This beam carries the middle of a washing tank across the base frame and passes its weight to two levelling feet. Two per machine, 24 a year.

Measured from the middle of its underside:

- Side rails, 120 mm high, stand at both ends with 2190 mm between them.
- Two girders, 60 mm wide, cross the top at 550 mm to each side. Their underside is 120 mm up. A light cable tray also lies on top near one end.
- The feet are at 1050 mm to each side. Each screws into a bush with a 39.6 mm spigot, 30 mm long, and a 60 mm collar that bears on the underside. The foot's M24 stem may rise 70 mm above that face.

Water, load and tank weigh 129 kN, or 23 N/mm on each girder. A strip of 1170 mm comes to this beam: 27 kN at each crossing. Keep it below 140 MPa with the load spread out. The floor beneath is wet with detergent.

Each girder presses 500 mm inboard of a foot, so the beam sees 27 kN x 0.5 m = 13.5 kN m all the way between the girders. A 100 x 120 x 8 mm tube takes that at about 132 MPa. With a 5 mm wall it would be 190 MPa, over the limit. A compact 3 t block is estimated to raise the stress to 150 MPa, which is still to be tested.

The height is set by the rails and girders, so the strength has to come from width and wall. A hollow section also leaves room for the foot's stem.

Two 40 mm holes in the lower wall take the bushes' spigots with 0.4 mm of play. They lie over the feet, where the bending has almost gone, so they cost the beam little.

The piece is stainless 304 tube, sawn square to 2190 mm and drilled. At 24 a year that needs no tooling, and the steel needs no paint in the wet.

The model, in build123d:

```python
"""Main cross member, along x. The origin is the middle of the tube, 60 mm above the middle of its underside."""

from build123d import *

WIDTH = 2400
OVERHANG = 25
BODY_Y = WIDTH / 2 - OVERHANG
RAIL = (80, 120, 3)
MAIN_CROSS = (100, 120, 8)
TUBE_CORNER = 1.5  # outer corner radius, in walls
CROSS_LENGTH = 2 * (BODY_Y - RAIL[0])
FOOT_Y = 1050
BUSH_D = 40
CUT = Mode.SUBTRACT


def about(size, middle=0):
    return middle - size / 2, middle + size / 2


def rounds(d, start, end, at=((0, 0),), plane=Plane.XY, mode=Mode.ADD):
    """Cylinders square to a plane."""
    with BuildSketch(plane.offset(start)) as circles:
        with Locations(*at):
            Circle(d / 2)
    extrude(circles.sketch, end - start, dir=plane.z_dir, mode=mode)


def holes(d, start, end, at=((0, 0),), plane=Plane.XY):
    if at:
        rounds(d, start, end, at, plane, CUT)


def pads(size, radius, start, end, at=((0, 0),), plane=Plane.XY, mode=Mode.ADD):
    """Rectangles with round corners, square to a plane."""
    with BuildSketch(plane.offset(start)) as outline:
        with Locations(*at):
            RectangleRounded(size[0], size[1], radius)
    extrude(outline.sketch, end - start, dir=plane.z_dir, mode=mode)


def prism(points, start, end, plane=Plane.XY, mode=Mode.ADD):
    with BuildSketch(plane.offset(start)) as outline:
        Polygon(*points, align=None)
    extrude(outline.sketch, end - start, dir=plane.z_dir, mode=mode)


def tube(section, length, mitred=False):
    """Rectangular tube along x, about the origin; mitres leave its -y side the longer."""
    wide, high, wall = section
    pads((wide, high), TUBE_CORNER * wall, *about(length), plane=Plane.YZ)
    pads((wide - 2 * wall, high - 2 * wall), (TUBE_CORNER - 1) * wall, *about(length), plane=Plane.YZ, mode=CUT)
    if mitred:
        end = length / 2
        prism([(-end - 1, -wide / 2 - 1), (end + 1, -wide / 2 - 1), (end - wide - 1, wide / 2 + 1), (wide - end + 1, wide / 2 + 1)], -high, high, mode=Mode.INTERSECT)


section = MAIN_CROSS

with BuildPart() as part:
    tube(section, CROSS_LENGTH)
    holes(BUSH_D, -section[1], 0, [(y, 0) for y in about(2 * FOOT_Y)])  # through the lower wall only, for the spigots of the foot bushes

result = part.part
```
